Where a welded box beam rests on its two columns it needs a solid seat, 120 a year in all. Measured from the column's axis, the beam's bottom plate, 15.9 thick, ends 100 inward, the end bar begins 67 outward, and the side walls stand 87.3 to front and back. The column's flange, 180 across, comes from below with four M12 screws on a 150 circle, on the diagonals, which reach 20 into the seat. Two dowels of 10 diameter, 62 to front and back, must be held for 20 of their length. Hoses and cables rise through an 80 hole. The seat carries about 3,000 N, and both seats of a beam must lie in one plane.

The beam's own bottom plate is too thin here: 15.9 would not hold screws and dowels that go 20 deep. The seat is therefore a block of its own, 29 thick, of S235 that welds to the rest.

Its outline of 167 × 174.6 fills the space between bottom plate, end bar and walls, so it can be welded all round. It is plasma-cut from thicker plate. Once the beam is welded, both pads are faced in one plane, along with the seams and the lower edges of end bar and walls, over which the flange reaches by 23 and 2.7. This takes out the distortion, and only then are the M12 holes tapped and the dowel holes finished. These are 0.02 under size, so the dowels stay in the beam when it is lifted off. The 80 hole matches the hose way. The outer screws keep 8 of steel to the pad's edge.

The part in build123d (millimetres):

```python
"""Beam pad. Sits on the column; hoses and cables turn through it into the beam"""

import math
from build123d import *

PLATE_13 = 12.7
SEAT_FIT = 0.02  # the dowel holes are so much under size, on the diameter
COLUMN_X = 645
COLUMN_BOLT_R = 75
COLUMN_WAY_D = 80
DOWEL_R = 62
DOWEL_D = 10
BEAM_W = 200
BEAM_END = 747
BEAM_CORNER = 34.93
BEAM_BOX = 545
BEAM_PAD_T = 29
BEAM_INSIDE = BEAM_W - 2 * PLATE_13
UP = (0, 0, 1)
DOWN = (0, 0, -1)
UNDER = (Align.CENTER, Align.CENTER, Align.MAX)


def polar(r, angle):
    return r * math.cos(math.radians(angle)), r * math.sin(math.radians(angle))


def circle_of(r, count, start=0, z=0, centre=(0, 0)):
    return [(centre[0] + x, centre[1] + y, z) for x, y in (polar(r, start + 360 * k / count) for k in range(count))]


def square_of(r, z=0, centre=(0, 0)):
    """Four places on the diagonals."""
    return circle_of(r, 4, 45, z, centre)


def outline(points):
    """A face through (x, y) or (x, y, corner radius), looking along +z."""
    runs = []
    for before, point, after in zip([points[-1], *points], points, [*points[1:], points[0]]):
        p = Vector(*point[:2])
        if len(point) < 3:
            runs.append([p])
            continue
        a, b = (Vector(*before[:2]) - p).normalized(), (Vector(*after[:2]) - p).normalized()
        half = math.acos(a.dot(b)) / 2
        leg = point[2] / math.tan(half)
        runs.append([p + a * leg, p + (a + b).normalized() * (point[2] / math.sin(half) - point[2]), p + b * leg])
    edges = []
    for run, following in zip(runs, [*runs[1:], runs[0]]):
        if len(run) == 3:
            edges.append(Edge.make_three_point_arc(*run))
        if (following[0] - run[-1]).length > 1e-6:
            edges.append(Edge.make_line(run[-1], following[0]))
    face = Face(Wire(edges))
    return face if face.normal_at().Z > 0 else -face


def oblong(w, h, r=0, at=(0, 0, 0)):
    return Pos(*at) * outline([(x * w / 2, y * h / 2, r)[: 3 if r else 2] for x, y in ((1, -1), (1, 1), (-1, 1), (-1, -1))])


def facing(point, way):
    """The place whose +z points against way: a screw placed so goes in along way."""
    return Plane(Vector(*point), z_dir=-Vector(*way)).location


def boss(places, d, long, way=UP, mode=Mode.ADD):
    with Locations(*[facing(p, way) for p in places]):
        Cylinder(d / 2, long, align=UNDER, mode=mode)


def drill(places, d, depth, way=DOWN):
    boss(places, d, depth, way, Mode.SUBTRACT)


BEAM_NECK = BEAM_END - BEAM_CORNER

with BuildPart() as part:
    extrude(oblong(BEAM_NECK - BEAM_BOX, BEAM_INSIDE, at=((BEAM_NECK + BEAM_BOX) / 2 - COLUMN_X, 0)), BEAM_PAD_T)
    drill([(0, 0)], COLUMN_WAY_D, BEAM_PAD_T, UP)
    drill(square_of(COLUMN_BOLT_R), 12, BEAM_PAD_T, UP)
    drill(circle_of(DOWEL_R, 2, 90), DOWEL_D - SEAT_FIT, BEAM_PAD_T, UP)

result = part.part
```
